A geared motor stands on two feet. Between them, the underside of its gear housing has a window through which a gear is fitted. This part closes the window, which lies below the oil level.

- Seat: a flat-bottomed pocket, 110 × 56 mm with 7 mm corners, 12.5 mm above the machine bed.
- Window, centred in the pocket: 96 × 30 mm.
- Threads in the seat: six M5, 9.5 mm deep, at x = −44, 0 and 44 mm and y = ±21 mm from the pocket's centre. The screw heads are 5 mm high.
- A rubber gasket, 0.85 mm thick when pressed, lies between seat and part.
- Nothing may touch the bed.
- Oil inside, hose water outside.
- Needed: 3,000 a year.

The job is to press a soft gasket evenly and stay off the bed. A flat plate of S235 steel, 3 mm thick, does both. Gasket, plate and screw heads add up to 0.85 + 3 + 5 = 8.85 mm, which leaves 3.65 mm above the bed.

The outline is 108 × 54 mm, so it drops into the pocket with 1 mm to spare all round, and its corners repeat the pocket's 7 mm. Six 5.5 mm holes clear the M5 screws. They leave 3.25 mm of steel to the long edges.

The plate is laser cut, which needs no tool for 3,000 pieces, then tumbled to take off the burr and painted against the hose water. The hole pattern is symmetrical, so the plate fits either way round and either face up.

The part in build123d (millimetres):

```python
"""Bottom cover."""

from build123d import *

CLEAR = {3: 3.4, 4: 4.5, 5: 5.5, 8: 9, 10: 11}
WINDOW_CORNER = 7
BOTTOM_COVER = (108, 54)
BOTTOM_COVER_SHEET = 3
COVER_HOLES = [(x, y) for y in (-21, 21) for x in (-44, 0, 44)]

with BuildPart() as cover:
    with BuildSketch():
        RectangleRounded(*BOTTOM_COVER, WINDOW_CORNER)
        with Locations(*COVER_HOLES):
            Circle(CLEAR[5] / 2, mode=Mode.SUBTRACT)
    extrude(amount=BOTTOM_COVER_SHEET)

result = cover.part
```
